Under the lower bearing of a drone's motor, something must keep the bearing from dropping and shield the shaft's end, yet let water out. The motor stands on a flat plate, the datum, with a 4 mm wide drain slot that runs from the axis out to one side. Above it is a 28 mm bore, and the bearing's outer ring, 28 mm across, starts 7 mm up. The turning shaft ends 3.5 mm above the plate, and the ears of its circlip sweep a radius of 10.9 mm just under the bearing. Lift is taken elsewhere; only the rotor's weight, about 7 N, and landing knocks press down. Make 600 a year.

Only the bearing's outer ring may be touched, and the circlip turns right below it. So the part is a thin cup, 27.9 mm outside and 25 mm inside. Its rim bears on the outer ring, and its 12.5 mm inner radius clears the circlip's ears by 1.6 mm.

It is exactly as high as the space, 7 mm, so the plate itself holds it up and it needs no screws or thread. The floor is 1.5 mm thick and lies 2 mm below the shaft's end. An 8 mm hole in it stands over the drain slot, so no water collects under the bearing.

The load is a few newtons, which makes aluminium ample. It is turned from bar in one go, and a small bevel leads it into the bore.

The model, in build123d:

```python
"""Bearing cover. Open in its floor, so no water stands under the bearing."""

from build123d import *

LEAD_IN = 0.5
PLATE_T = 2
DECK_Z = 23
PLATE_DRAIN = 4
BASE_Z = DECK_Z + PLATE_T
STEM_LIP = 25
BEARING_D = 28
BEARINGS_Z = (32, 66)


def outline(points, mode=Mode.ADD):
    """A polygon through the points, whichever way round they run."""
    area = sum(a[0] * b[1] - b[0] * a[1] for a, b in zip(points, [*points[1:], points[0]]))
    Polygon(*(points if area > 0 else points[::-1]), align=None, mode=mode)


SPACER_D = BEARING_D - 0.1
COVER_H = BEARINGS_Z[0] - BASE_Z
BEARING_COVER = [(PLATE_DRAIN, 0), (SPACER_D / 2, 0), (SPACER_D / 2, COVER_H - LEAD_IN), (SPACER_D / 2 - LEAD_IN, COVER_H), (STEM_LIP / 2, COVER_H), (STEM_LIP / 2, 1.5), (PLATE_DRAIN, 1.5)]
profile = BEARING_COVER

with BuildPart() as piece:
    with BuildSketch(Plane.XZ):
        outline(profile)
    revolve(axis=Axis.Z)

result = piece.part
```
